At each end of a motherboard memory socket a latch locks the module down and, pressed open with 44 N at most, lifts it by at least 2.3 mm, so that its contacts let go. From the pivot's centre, x away from the module, the module's end lies at x −2.4, its lower edge at z −3.9 and its side notch, 2.1 mm deep, at z 10.2 to 13.2; the housing gives a gap between springy walls, 3.0 mm wide and 3.07 at z 4, 1.8 mm round seats beyond y ±2.3 with 1.8 mm grooves above them, a column face at x −1.3, a ledge's underside at z −5.2 from x −0.85 to a wall at −0.15, and a stop 2.6 mm from the pivot at 34° open, parted by the module's slot, 1.58 mm wide. It bears 45 N upward from the module, 34 N of thumb against the stop and soldering at 260 °C; 10 million are needed a year.

One lever does everything: a nose for the notch, a toe under the module, a heel for the ledge and a thumb pad. It is moulded in PPS-GF40, which melts about 20 °C above the soldering peak, and parted on its middle plane, so that stubs, bumps and the recesses in the head lie along the pull.

The stubs span 4.86 mm and catch only 0.13 mm in each seat, since the walls must spring to let them in. The heel therefore takes the 45 N. It sits 0.07 mm under the ledge, less than the stubs' 0.1 mm of play, and has a 35° lead-in.

The toe reaches x −3.4 and rises about 2.5 mm over the swing. The thumb pad is some 13 mm from the pivot, so a thumb that pushes square to the lever works at an advantage of about 4, falling to 2.7.

Bumps 0.26 mm high spread each wall by 0.12 mm. Their 45° faces hold the latch shut, and their 15° faces let it close easily. The leg is deepest at the pivot, for the thumb's load on the stop.

CAD program (FreeCAD, mm):

```python
"""Latch."""

import FreeCAD as App
import Part
from FreeCAD import Vector
from math import radians, sin, tan

DRAFT = 0.5
COLUMN_TOP = 14.1
LEDGE_Z = 1.5
PIVOT_Z = 6.7
BORE_Y = 2.3  # the stubs' seats lie beyond this distance from the middle plane
NECK_W, NECK_IN, NECK_OUT, NECK_R = 2.8, -1.3, 1.5, 2.0
HEAD_W, HEAD_Z, HEAD_R, PAD_R = 5.6, 9.9, 0.4, 4
NOSE_X, NOSE_Z, NOSE_ROOT, NOSE_R = -4.2, 10.55, -1.4, 0.3  # enters the MO-309 side notch: 2.1 deep, at z 10.2 to 13.2
PAD_TOP, PAD_LOW = (4.4, 13.7), (1.1, 12.3)
HEAD_CORNERS = [(4.4, HEAD_Z), (5.3, 12.3), PAD_TOP, PAD_LOW, (-3.2, 12.4), (NOSE_X, 11.4)]
RECESS, RECESS_DEPTH = [(-1.2, 10.7), (3.8, 10.7), (4.4, 12.2), (4.1, 12.7), (1.2, 11.5), (-1.2, 11.5)], 2.0
RIBS, RIB_D, RIB_PITCH = 3, 0.4, 0.7  # grip on the thumb pad
HUB_OUT, LEG_IN, LEG_X, LEG_OUT, LEG_Z, LEG_R = 1.9, -2.6, -1.2, -1.0, -6.2, 0.3
HEEL_X, HEEL_Z = -0.22, LEDGE_Z - PIVOT_Z - 0.07  # meets the ledge before the stubs meet their seats' roofs
HEEL_LEAD, HEEL_RAMP = 0.15, 35  # lead-in, which draws the heel under the ledge wherever the stubs lie in their seats
TOE_X, TOE_Z, TOE_W, TOE_R, THROAT_R = -3.6, -3.8, 1.2, 0.2, 1.3  # lifts the module, and stands higher than its seated edge by the stubs' play
TOE = [(LEG_X, TOE_Z, 0), (TOE_X, TOE_Z, TOE_R), (-1.9, LEG_Z, TOE_R), (LEG_X, LEG_Z, 0)]
LEG = [(NECK_IN, 0, 0), (LEG_X, TOE_Z, THROAT_R), (LEG_IN, TOE_Z, 0), (LEG_IN, -5.0, LEG_R), (-1.8, LEG_Z, LEG_R),
       (HEEL_X, LEG_Z, LEG_R), (HEEL_X, HEEL_Z - HEEL_LEAD, 0), (HEEL_X - HEEL_LEAD / tan(radians(HEEL_RAMP)), HEEL_Z, 0),
       (LEG_OUT, HEEL_Z, LEG_R), (LEG_OUT, -4.8, LEG_R),
       (HUB_OUT, -2.2, NECK_R), (HUB_OUT, 1.5, NECK_R), (NECK_OUT, 4.6, NECK_R), (NECK_OUT, HEAD_Z, NECK_R)]
STUB_D, STUB_SNAP, STUB_RAMP = 1.6, 0.13, 0.3  # a light snap, which the housing's walls bear: the heel, not the stubs, takes a pull
BUMP_X, BUMP_Z, BUMP_W, BUMP_CREST, BUMP_H = 0.65, 3.95, 0.7, 0.3, 0.26  # detent; spreads each wall by 0.12
HOLD_RAMP, CLOSE_RAMP = 45, 15  # its steep face holds the latch shut, its shallow one lets the module close it


def rounded(corners):
    """Closed outline on the parting plane through (x, z, radius) corners."""
    points = [Vector(x, 0, z) for x, z, _ in corners]
    bends = []
    for i, (_, _, radius) in enumerate(corners):
        corner = points[i]
        back = (points[i - 1] - corner).normalize()
        ahead = (points[(i + 1) % len(points)] - corner).normalize()
        half = back.getAngle(ahead) / 2
        reach = radius / tan(half)
        middle = corner + (back + ahead).normalize() * (radius / sin(half) - radius)
        bends.append((corner + back * reach, middle, corner + ahead * reach))
    edges = []
    for i, (start, middle, end) in enumerate(bends):
        if corners[i][2]:
            edges.append(Part.Arc(start, middle, end).toShape())
        edges.append(Part.LineSegment(end, bends[(i + 1) % len(bends)][0]).toShape())
    return Part.Wire(edges)


def drafted(corners, start, end):
    """Prism between two distances from the parting plane, narrowing by the draft towards its end."""
    outline = rounded(corners)
    narrowed = outline.makeOffset2D(-abs(end - start) * tan(radians(DRAFT)), join=2)
    sections = [outline.translated(Vector(0, -start, 0)), narrowed.translated(Vector(0, -end, 0))]
    return Part.makeLoft(sections, True, True)


flare = NECK_OUT + NECK_R + 0.2
outward = Vector(0, -1, 0)
pad_top = Vector(PAD_TOP[0], 0, PAD_TOP[1])
down_pad = (Vector(PAD_LOW[0], 0, PAD_LOW[1]) - pad_top).normalize()
hold, close = (BUMP_H / tan(radians(ramp)) for ramp in (HOLD_RAMP, CLOSE_RAMP))
stub_y = BORE_Y + STUB_SNAP

# One half, from the parting plane outward. Head: nose, ribbed thumb pad, and a recess in the side
head = [(NOSE_X, NOSE_Z, NOSE_R), (NOSE_ROOT, NOSE_Z, NOSE_R), (NOSE_ROOT, HEAD_Z, 0)]
head += [(*corner, PAD_R if corner == PAD_LOW else HEAD_R) for corner in HEAD_CORNERS]
latch = drafted(head, 0, HEAD_W / 2)
side = min(latch.Faces, key=lambda face: face.CenterOfMass.y)
latch = latch.makeFillet(HEAD_R / 2, side.Edges)
rib_length = HEAD_W / 2 - HEAD_R
ribs = [
    Part.makeCone(
        RIB_D / 2,
        RIB_D / 2 - rib_length * tan(radians(DRAFT)),
        rib_length,
        pad_top + down_pad * (RIB_PITCH * (i + 1)),
        outward,
    )
    for i in range(RIBS)
]
recess = drafted([(x, z, HEAD_R / 2) for x, z in RECESS], HEAD_W / 2, HEAD_W / 2 - RECESS_DEPTH)
latch = latch.multiFuse(ribs).cut(recess)

# Neck and leg with its heel; shut, the neck leans on the guide column
neck = LEG + [(flare, HEAD_Z, 0), (flare, NOSE_Z, 0), (NOSE_ROOT, NOSE_Z, 0), (NOSE_ROOT, COLUMN_TOP - PIVOT_Z, 0)]
latch = latch.fuse(drafted(neck, 0, NECK_W / 2))

# Toe
latch = latch.fuse(drafted(TOE, 0, TOE_W / 2))

# Pivot stub with its lead-in
stub = Part.makeCylinder(STUB_D / 2, stub_y - NECK_W / 2, Vector(0, -NECK_W / 2, 0), outward)
lead_in = Part.Face(Part.makePolygon([
    Vector(-STUB_D, -stub_y, 0),
    Vector(-STUB_D, -stub_y, -STUB_D / 2),
    Vector(-STUB_D, STUB_RAMP - stub_y, -STUB_D / 2),
    Vector(-STUB_D, -stub_y, 0),
])).extrude(Vector(2 * STUB_D, 0, 0))
latch = latch.fuse(stub.cut(lead_in))

# Detent bump
sections = []
for y, x_min, x_max, width in (
    (-NECK_W / 2, BUMP_X - BUMP_CREST / 2 - close, BUMP_X + BUMP_CREST / 2 + hold, BUMP_W + BUMP_CREST),
    (-NECK_W / 2 - BUMP_H, BUMP_X - BUMP_CREST / 2, BUMP_X + BUMP_CREST / 2, BUMP_W),
):
    z_min, z_max = BUMP_Z - width / 2, BUMP_Z + width / 2
    sections.append(Part.makePolygon([
        Vector(x_min, y, z_min),
        Vector(x_max, y, z_min),
        Vector(x_max, y, z_max),
        Vector(x_min, y, z_max),
        Vector(x_min, y, z_min),
    ]))
bump = Part.makeLoft(sections, True)
latch = latch.fuse(bump).removeSplitter()

result = latch.fuse(latch.mirror(Vector(0, 0, 0), Vector(0, 1, 0))).removeSplitter()
Part.show(result)
```
